This part joins a tilting garden solar panel to the top of its pole, a tube of 20 mm outside and 17 ± 0.2 mm bore that must swivel and pull off by hand. The pivot is horizontal and crosses the tube's axis 10 mm above its end; the panel's lug, 18.5 mm across, keeps to one side of the plane through the tube's axis and square to the pivot, out to 9.7 mm from the pivot, and has 32 radial V teeth between radii of 4.8 and 8.1 mm, 1.1 mm deep at the outer one. A hand knob on the lug's far side draws an M4 bolt into an M4 nut (7 mm across flats, 3.2 mm high) with up to 375 N, no spanner allowed, while wind turns the panel with 0.34 Nm; the part stays within the tube's outline, lives outdoors and is needed 60,000 times a year.

The lug takes one half of the space over the tube, so the head is a 6 mm cheek in the other half, with a matching ring of 32 teeth. Wind puts 0.34 / 0.00645 = 53 N on them, which pushes the faces apart with 38 N; the bolt's pull, up to ten times that, keeps them in mesh.

PP-GF30 is stiff enough for the teeth and the bolt's pull. Plain polypropylene turns brittle in the sun, so it must be a UV-stabilised black grade. The nut sits in a hexagon pocket, 6.91 mm across flats at its floor: a light push fit that holds it while the bolt is turned. The 2.8 mm floor leaves the nut flush with the cheek.

Below, a hollow 16.2 mm spigot carries ridges 17.3 mm across, which spring the tube slightly oval, and the cheek's shoulders rest on the tube's end. A solid 6 mm root would sink in moulding, so a 1.7 mm slot runs up its middle plane from the spigot's bore, where bending stress is lowest. Teeth, pocket and ridges all face the mould's pull.

The model, in FreeCAD:

```python
"""Pole head. Origin on the pivot; the cheek's shoulder seats on the pole's end."""

import FreeCAD as App
import Part
from FreeCAD import Vector
from math import cos, radians, sin, tan

DRAFT = 1
RIB_DRAFT = 0.6
PLAY = 0.2
GRIP = 0.09
POLE_D = 20
POLE_WALL = 1.5
POLE_BORE = POLE_D - 2 * POLE_WALL
SPIGOT_D = 16.2
SPIGOT_BORE = 12.6
SPIGOT_L = 21
HEAD_FLOOR = 3
RIDGE_D, RIDGE_R, RIDGE_SPREAD = POLE_BORE + 0.3, 1, 20  # tight in any bore within 0.2
EYE_R = 9.25
PIVOT_H = 10
CHEEK_T = 6
CHEEK_FLOOR = 2.8
TEETH, TOOTH_IN, TOOTH_OUT, TOOTH_H, TOOTH_ROOT = 32, 4.8, 8.1, 1.1, 0.25
BLADE_T = 1.7
BOLT_AF = 7
BOLT_CLEAR = 4.4

ORIGIN = Vector(0, 0, 0)
X, Y, Z = Vector(1, 0, 0), Vector(0, 1, 0), Vector(0, 0, 1)


def spigot_bore(floor):
    deep = SPIGOT_L - floor
    return Part.makeCone(SPIGOT_BORE / 2 - deep * tan(radians(DRAFT)), SPIGOT_BORE / 2, deep, Vector(0, 0, floor))


def spigot(sunk, floor):
    """Hollow plug, z = 0 at the pole's end. Two pairs of ridges spring the tube slightly oval: it pulls off and swivels by hand"""
    body = SPIGOT_D / 2
    plug = Part.makeCylinder(body, SPIGOT_L + sunk, Vector(0, 0, -sunk))
    ridges = []
    for start in (-RIDGE_SPREAD, RIDGE_SPREAD):
        for angle in (start, start + 180):
            a = radians(angle)
            centre = Vector(cos(a), sin(a), 0) * (RIDGE_D / 2 - RIDGE_R)
            ridges.append(Part.makeCylinder(RIDGE_R, SPIGOT_L, centre))
    return plug.fuse(ridges).common(
        turned((0, -sunk), (POLE_D / 2, -sunk), (POLE_D / 2, SPIGOT_L - 8), (body - 0.4, SPIGOT_L), (0, SPIGOT_L))
    ).cut(spigot_bore(floor))


def tooth_ring(play=0):
    """Radial V teeth at full pitch, which stand from the plane x = 0 toward -x; their flanks meet in sharp crests and roots."""
    half_pitch, sunk = tan(radians(180 / TEETH)), 2 * TOOTH_ROOT
    flank = TOOTH_OUT * half_pitch / TOOTH_H

    def section(r):
        foot = r * half_pitch + sunk * flank
        left = Vector(r, -foot, -sunk)
        return Part.makePolygon([left, Vector(r, foot, -sunk), Vector(r, 0, TOOTH_H * r / TOOTH_OUT), left])

    r_in, r_out = TOOTH_IN - 1, TOOTH_OUT + 1
    tooth = Part.makeLoft([section(r_in), section(r_out)], True)
    teeth = [tooth.rotated(ORIGIN, Z, i * 360 / TEETH) for i in range(TEETH)]
    base = Vector(0, 0, -2 * TOOTH_H)
    band = Part.makeCylinder(TOOTH_OUT + play, 4 * TOOTH_H, base).cut(
        Part.makeCylinder(TOOTH_IN - play, 4 * TOOTH_H, base)
    )
    ring = teeth[0].fuse(teeth[1:]).common(band)
    return ring.rotated(ORIGIN, Y, -90).translated(Vector(-TOOTH_ROOT, 0, 0))


def cheek_core():
    """The blade that cores the cheek's root from the spigot's bore, along its neutral plane; origin on the pivot."""
    height = PIVOT_H + HEAD_FLOOR - BOLT_AF / 2 - 1
    inset = height * tan(radians(RIB_DRAFT))
    x, y = BLADE_T / 2, 9 / 2
    blade = Part.makeWedge(-x, 0, -y, inset - y, inset - x, x, height, y, y - inset, x - inset)
    return blade.rotated(ORIGIN, X, 90).translated(Vector(CHEEK_T / 2, 0, -PIVOT_H - HEAD_FLOOR - 1))


def turned(*profile):
    """A solid of revolution about z, from (radius, z) points."""
    points = [Vector(r, 0, z) for r, z in profile]
    return Part.Face(Part.makePolygon(points + points[:1])).revolve(ORIGIN, Z, 360)


def slot_arc(x, r, width):
    """Draw a round-ended slot along an arc about the x axis, from -15 to 195 degrees."""
    c, s = cos(radians(15)), sin(radians(15))
    outer, inner = r + width / 2, r - width / 2
    tip_x, tip_y = r * c - width / 2 * s, -r * s - width / 2 * c
    points = [
        Vector(x, outer * c, -outer * s),
        Vector(x, 0, outer),
        Vector(x, -outer * c, -outer * s),
        Vector(x, -tip_x, tip_y),
        Vector(x, -inner * c, -inner * s),
        Vector(x, 0, inner),
        Vector(x, inner * c, -inner * s),
        Vector(x, tip_x, tip_y),
        Vector(x, outer * c, -outer * s),
    ]
    return Part.Wire([Part.Arc(*points[i:i + 3]).toShape() for i in (0, 2, 4, 6)])


def hexagon(x, af):
    """A hexagon across the x axis, with two corners on y."""
    r = af / 2 / cos(radians(30))
    return Part.makePolygon([Vector(x, r * cos(radians(60 * i)), r * sin(radians(60 * i))) for i in range(6)] + [Vector(x, r, 0)])


# cheek: a drafted block below the pivot, a drafted half round above it
inset = CHEEK_T * tan(radians(RIB_DRAFT))
block = Part.makeWedge(
    -EYE_R, 0, -PIVOT_H, inset - PIVOT_H, inset - EYE_R,
    EYE_R, CHEEK_T, 0, 0, EYE_R - inset,
).rotated(ORIGIN, Z, -90)
eye = Part.Face(
    Part.makePolygon([ORIGIN, Vector(0, EYE_R, 0), Vector(CHEEK_T, EYE_R - inset, 0), Vector(CHEEK_T, 0, 0), ORIGIN])
).revolve(ORIGIN, X, 180)
head = block.fuse(eye).removeSplitter()
head = head.common(Part.makeCylinder(POLE_D / 2 - PLAY, 4 * PIVOT_H, Vector(0, 0, -2 * PIVOT_H)))
head = head.fuse(spigot(0.3, HEAD_FLOOR).rotated(ORIGIN, X, 180).translated(Vector(0, 0, -PIVOT_H)))
head = head.cut(
    Part.makeBox(POLE_D, POLE_D, 1, Vector(-POLE_D, -POLE_D / 2, 0))
    .rotated(ORIGIN, Y, -DRAFT)
    .translated(Vector(0, 0, 0.3 - PIVOT_H))
)

# coring over the nut's boss, where the cheek is little bent
core_depth = CHEEK_T - CHEEK_FLOOR - 0.5
coring = Part.makeLoft(
    [
        slot_arc(CHEEK_T, EYE_R - 3, 1.8),
        slot_arc(CHEEK_T - core_depth, EYE_R - 3, 1.8 - 2 * core_depth * tan(radians(DRAFT))),
    ],
    True,
)
head = head.cut(coring).cut(cheek_core())

# pocket for an ISO 4032 M4 nut
pocket_af = BOLT_AF - GRIP
pocket = Part.makeLoft(
    [
        hexagon(CHEEK_FLOOR, pocket_af),
        hexagon(CHEEK_FLOOR + CHEEK_T, pocket_af + 2 * CHEEK_T * tan(radians(RIB_DRAFT))),
    ],
    True,
)
head = head.cut(pocket)
head = head.cut(Part.makeCylinder(BOLT_CLEAR / 2, 2 * CHEEK_T, Vector(-CHEEK_T, 0, 0), X))
head = head.fuse(tooth_ring()).removeSplitter()

result = head
Part.show(result)
```
